Design the fork that joins a steered wheel's stub axle to its kingpin.

- Datum: kingpin axis at axle height; x points outboard.
- The fork straddles a boss measuring 76 mm over its bush flanges, which are 32 mm in diameter. The kingpin is 20 mm.
- The fixed axle beam is 50.8 mm square and ends at x = 26. The fork turns round it by about 46° when its wheel is on the inside of a curve, and by about 30° the other way.
- The stub axle has a 24.9 mm shank, lies along x at mid-height and is welded in.
- The wheel hub's inner end is at x = 60.
- A steering arm is welded to the rear side of the upper limb, from x = −6 to 26.
- Worst wheel load: 3.9 kN upward at x = 110.
- Dusty yards; 400 a year.

One U bent from 9.53 mm S355 plate replaces a three-piece weldment and keeps its corners free of welds. The limbs are 77 mm apart inside, 1 mm more than the boss with its flanges.

The web lies between x = 45.5 and 55. The beam's corner swings at √(26² + 25.4²) = 36.3 mm, so it clears the web by 9 mm, and the hub clears it by 5 mm.

The lower limb takes the wheel load: 3.9 kN × 50 mm = 195 N m at the web. On a 60 × 9.53 section that is 215 MPa. A 6.35 mm plate would reach about 480 MPa, above yield.

The inside bend radius is 19 mm, twice the thickness, and leaves the limbs flat under the flanges. The rounded ends stop at x = −5, which leaves a straight edge for the steering arm. The kingpin holes are reamed in line after welding.

CAD program (OpenSCAD, mm):

```openscad
// Yoke.

$fn = 96;
eps = 0.01;

PLATE = 9.53;
FLOAT = 1;  // end play in a welded or bent fork
BALL_BEARING = [25, 52, 15];  // 6205
BUSH_20 = [20, 26, 20, 32, 3];
KINGPIN_BOSS = [37.9, 70];
YOKE_W = 60;
YOKE_WEB = 55;
YOKE_R = 19;
YOKE_IN = KINGPIN_BOSS[1] / 2 + BUSH_20[4] + FLOAT / 2;
FORWARD = [0, 90, 0];

function arc(center, radius, from, to) =
    [for (a = [from : 360 / $fn : to]) center + radius * [cos(a), sin(a)]];

// Rectangle from x = back to x = front, with its two front corners rounded.
module round_front(back, front, half_width, radius) {
    x = front - radius;
    y = half_width - radius;
    polygon(concat(
        [[back, -half_width]],
        arc([x, -y], radius, -90, 0),
        arc([x, y], radius, 0, 90),
        [[back, half_width]]
    ));
}

// Bent sheet in the XZ plane, open to the back.
module bent_section(thickness, radius) {
    difference() {
        round_front(-YOKE_W / 2 - eps, YOKE_WEB, YOKE_IN + thickness, radius + thickness);
        round_front(-YOKE_W / 2 - 2 * eps, YOKE_WEB - thickness, YOKE_IN, radius);
    }
}

// Outline from above, with the ends of the arms rounded.
module plan() {
    rotate(180)
        round_front(-YOKE_WEB - eps, YOKE_W / 2, YOKE_W / 2, YOKE_W / 2 - 5);
}

module yoke() {
    difference() {
        intersection() {
            rotate([90, 0, 0])
                linear_extrude(YOKE_W + 2 * eps, center = true)
                    bent_section(PLATE, YOKE_R);
            linear_extrude(2 * (YOKE_IN + PLATE + eps), center = true)
                plan();
        }
        cylinder(r = BUSH_20[0] / 2, h = 4 * YOKE_IN, center = true);
        translate([YOKE_WEB - PLATE - eps, 0, 0])
            rotate(FORWARD)
                cylinder(r = BALL_BEARING[0] / 2, h = PLATE + 2 * eps);
    }
}

yoke();
```
